On a cutter's handle a small locking tab swings on this pin, and friction keeps it where the thumb leaves it.
- The handle's core is two 2 mm steel plates, 3.2 mm apart, with 4.0 mm holes in line. The pin must be fixed to them for good and help to keep them apart.
- Outside the back plate come, in order: the tab (1.9 mm thick, 4.1 mm bore), a wave washer that works at 0.7 mm height, a 0.8 mm plain washer, and a DIN 6799 circlip of size 3.2, which is 0.6 mm thick.
- The tab takes about 20 N sideways.
- The tab is fitted after the plates are joined.
- Quantity: 10,000 a year.

The 20 N load is slight, so the way it is fixed decides the material: soft C10C, cold headed, whose end can be flared.

A collar 6 mm in diameter and 3.2 mm long sits between the plates and sets their gap. On the front side a 4 mm shank fills the plate's hole. Its end is hollow, with a wall of about 0.8 mm, so it flares easily to 5 mm and stands only 0.4 mm proud.

On the back a 3.9 mm shank passes the other plate and carries the tab with 0.2 mm of play. The stack of tab, wave washer and plain washer is 3.4 mm high, and the circlip's groove starts right behind it. That groove holds the wave washer at its working height, and so sets the friction. It is 3.2 mm in diameter and 0.65 mm wide, and 1.2 mm of pin remains beyond it.

The model, in FreeCAD:

```python
"""Lock axle."""

import FreeCAD as App
import Part
from FreeCAD import Vector

CHEEK_T, CHEEK_GAP = 2, 3.2
HANDLE_T = 2 * CHEEK_T + CHEEK_GAP
LOCK_D = 4
LOCK_COLLAR = 6
FLARE_D = 5
FLARE_H = 0.4
LOCK_T = 1.9
WAVE_GAP = 0.7
WASHER_T = 0.8
CLIP_T = 0.6
CLIP_GROOVE = 3.2
OUT = HANDLE_T / 2
IN = CHEEK_GAP / 2
CLIP_Z = -OUT - LOCK_T - WAVE_GAP - WASHER_T
GROOVE_Z = CLIP_Z - CLIP_T
LOCK_SHANK = [(LOCK_D - 0.5, GROOVE_Z - 1.2), (LOCK_D - 0.1, GROOVE_Z - 1), (LOCK_D - 0.1, -IN), (LOCK_COLLAR, -IN), (LOCK_COLLAR, IN)]
LOCK_AXLE = [*LOCK_SHANK, (LOCK_D, IN), (LOCK_D, OUT), (FLARE_D, OUT), (FLARE_D - 0.4, OUT + FLARE_H), (3.4, OUT + FLARE_H), (2.4, OUT - 0.2), (2.4, OUT - 1.2)]


def turned(profile):
    """A round solid from (diameter, z) along its outside."""
    points = [(0, profile[0][1]), *[(d / 2, z) for d, z in profile], (0, profile[-1][1])]
    outline = Part.makePolygon([Vector(x, 0, z) for x, z in points + points[:1]])
    return Part.Face(outline).revolve(Vector(0, 0, 0), Vector(0, 0, 1), 360)


def ring(bore, outside, height):
    return Part.makeCylinder(outside / 2, height).cut(Part.makeCylinder(bore / 2, height))


axle = turned(LOCK_AXLE).cut(
    ring(CLIP_GROOVE, LOCK_COLLAR, CLIP_T + 0.05).translated(Vector(0, 0, GROOVE_Z))
)

result = axle
Part.show(result)
```
